Background: a fitter reaches the cable clamp in a robot's turret through a hand hole, which is closed in service.

Requirements, measured from the hole's centre:
- The hole is 70 mm wide and 64 mm high, with 10 mm corner radii.
- Around it lies a machined flat, 86 mm wide and 96 mm high.
- Four M4 threads at ±28 mm across and ±40 mm up and down.
- Keep fingers and coarse dust out. No load but an occasional push by hand.
- It turns with the robot, so low weight is welcome, and it is in plain view.
- One per robot, 600 a year.

A flat plate is enough, because the land is already machined flat. It is cut by laser from 5052-H32, 3.04 mm thick, tumbled to take off the sharp edges, and painted. At 600 a year a stamping tool would save little on such an outline.

The plate is 84 × 92 mm with 6 mm corners, so it stays inside the land all round. It overlaps the hole by 7 mm at the sides and by 14 mm above and below. The screws go where the overlap is wide: their 4.5 mm holes sit 8 mm outside the opening and 6 mm from the plate's edge. There is no gasket; metal lies on metal.

CAD program (build123d, mm):

```python
"""Tower cover."""

import math
from collections import namedtuple
from build123d import *

SHEET = 3.04  # 11 gauge by the steel table; order by the millimetres, as 11 gauge aluminium is only 2.30
CLEARANCE = {3: 3.4, 4: 4.5, 5: 5.5, 6: 6.6, 8: 9, 10: 11, 12: 13.5}
WAYS = {"+X": (1, 0, 0), "-X": (-1, 0, 0), "+Y": (0, 1, 0), "-Y": (0, -1, 0), "+Z": (0, 0, 1), "-Z": (0, 0, -1)}
Screws = namedtuple("Screws", "places size length grip past washer", defaults=[0, (0, 0, 0)])


def at(point, way):
    """A frame at the point whose z looks the given way."""
    return Plane(origin=point, x_dir=(0, 1, 0) if way[1] == "X" else (1, 0, 0), z_dir=WAYS[way]).location


def grid(place, xs, ys):
    return [place * Pos(x, y, 0) for y in ys for x in xs]


def oblong(x0, y0, x1, y1, r):
    """The four corner discs of a rounded rectangle."""
    return [(x0 + r, y0 + r, r), (x1 - r, y0 + r, r), (x1 - r, y1 - r, r), (x0 + r, y1 - r, r)]


TOWER = (-56, 40, 70, 247)
HATCH = at((-17, TOWER[2] + 4, 110), "+Y")
HATCH_SIZE = (84, 92)
HATCH_HOLES = ((-28, 28), (-40, 40))
HATCH_SCREWS = Screws(grid(HATCH, *HATCH_HOLES), 4, 10, SHEET)


def tangents(discs, inset=0):
    """Each disc (x, y, r) of an anticlockwise outline, with the angles at which the outline meets and leaves it; r < 0 is a hollow."""
    discs = [(x, y, r - inset) for x, y, r in discs]
    normals = []
    for (x0, y0, r0), (x1, y1, r1) in zip(discs, discs[1:] + discs[:1]):
        normals.append(math.atan2(y1 - y0, x1 - x0) - math.acos((r0 - r1) / math.hypot(x1 - x0, y1 - y0)))
    return [(x, y, r, normals[k - 1], normals[k]) for k, (x, y, r) in enumerate(discs)]


def outline(discs, inset=0):
    """The face that a band drawn round the discs encloses."""
    if len(discs) == 1:
        x, y, r = discs[0]
        return Face(Wire.make_circle(r - inset, Plane.XY.shift_origin((x, y, 0))))
    arcs = []
    for x, y, r, a, b in tangents(discs, inset):
        turn = (b - a) % math.tau if r >= 0 else -((a - b) % math.tau)
        arcs.append([(x + r * math.cos(t), y + r * math.sin(t)) for t in (a, a + turn / 2, b)])
    edges = []
    for arc, following in zip(arcs, arcs[1:] + arcs[:1]):
        if math.dist(arc[0], arc[2]) > 1e-6:
            edges.append(Edge.make_three_point_arc(*arc))
        edges.append(Edge.make_line(arc[2], following[0]))
    return Face(Wire(edges))


def within(frame, screws):
    """The same screws, seen from a piece that lies at that frame."""
    return screws._replace(places=[frame.inverse() * place for place in screws.places])


def centred(size, r, x=0, y=0):
    return oblong(x - size[0] / 2, y - size[1] / 2, x + size[0] / 2, y + size[1] / 2, r)


def holes(frame, screws, d=None):
    return [[(p.position.X, p.position.Y, (d or CLEARANCE[screws.size]) / 2)] for p in within(frame, screws).places]


HATCH_FLAT = (centred(HATCH_SIZE, 6), holes(HATCH, HATCH_SCREWS))


def cut_sheet(flat, thickness=SHEET):
    edge, cut_outs = flat
    extrude(outline(edge), thickness, dir=(0, 0, 1))
    extrude([outline(cut_out) for cut_out in cut_outs], thickness, dir=(0, 0, 1), mode=Mode.SUBTRACT)


with BuildPart() as cover:
    cut_sheet(HATCH_FLAT)

result = cover.part
```
